Two chips on a drive's circuit board give off 2.5 W and 2 W. Their heat has to cross an air gap into the aluminium housing above them.

Requirements:
- Chip tops: 20 x 20 mm and 10 x 10 mm. One part must serve both.
- Gap from chip to housing: 0.9 mm nominal, uneven by the scatter of casting, solder and board.
- It stays on the chip while the board is turned over and screwed on.
- It must not bow the board, which is 1.2 mm thick.
- No silicone: its vapour harms the heads.
- 2,000,000 a year, two to each drive.

A soft pad fills an uneven gap where a rigid block would either miss the housing or load the solder. I take a filled rubber free of silicone, self-adhesive, so that it stays on the chip during assembly.

It is 1.2 mm thick and is squeezed by a quarter, to 0.9 mm. That leaves 0.3 mm of squeeze to take up scatter before contact is lost.

At 9 x 9 mm it sits 0.5 mm inside the smaller chip's edges, and the larger chip uses the same part. With a conductivity of 1.5 W/m K, the 2.5 W chip runs 2.5 x 0.0009 / (1.5 x 0.000081) = 19 °C above the housing, so that is the least the rubber should have. The corners are rounded by 1 mm. Pads are cut from sheet with a steel-rule die, which is cheap to renew.

The model, in CadQuery:

```python
"""Thermal pad."""

import cadquery as cq

PAD = 9
PAD_T = 1.2

result = (
    cq.Workplane("XY")
    .rect(PAD, PAD)
    .extrude(PAD_T)
    .edges("|Z")
    .fillet(1)
)
```
